- Closes a motor's terminal box, which holds 230 V terminals.
- The box's rim is 64 × 110 mm with 5 mm corners. Measured from its centre, four M3 threads lie at ±27 mm both ways, so 28 mm of rim lies beyond the screws at each end.
- Between rim and lid lies soft foam, 3 mm thick when free. Spacers, 5 mm across and 2 mm long, stand round the screws and set the squeeze. Allow 0.05 MPa of push from the foam, on a rim about 4 mm wide.
- The lid must be earthed through its fixings, with no separate wire.
- Indoors, occasional opening, 600 a year.

The ends decide the thickness, since nothing clamps them. The foam pushes on about 450 mm² of rim beyond each pair of screws, roughly 23 N. Even with all of it at the tip, a 1.9 mm steel plate bends by less than 0.1 mm there, its tilt at the screws included, against 1 mm of squeeze. A flat sheet is therefore enough, with no folded edge.

Steel also conducts, so the screws can earth the lid. The paint is masked round the four 3.4 mm holes, and the screw heads sit on bare metal.

The outline stays 0.5 mm inside the box's rim all round, so small errors in the holes don't leave an edge standing out. It is laser-cut from DC01, tumbled and painted.

The part in build123d (millimetres):

```python
"""Box lid."""

from build123d import *

CLEAR = {3: 3.4, 4: 4.5, 5: 5.5, 6: 6.6, 8: 9, 10: 11}  # ISO 273
BOX = (64, 110, 29)
BOX_CORNER = 5
BOX_LID = 1.9
LID_SCREWS = (54, 54)
LID_INSET = 0.5
LID_HOLES = list(GridLocations(*LID_SCREWS, 2, 2))

with BuildPart() as lid:
    with BuildSketch():
        RectangleRounded(*BOX[:2], BOX_CORNER)
        offset(amount=-LID_INSET)
        with Locations(*LID_HOLES):
            Circle(CLEAR[3] / 2, mode=Mode.SUBTRACT)
    extrude(amount=BOX_LID)

result = lid.part
```
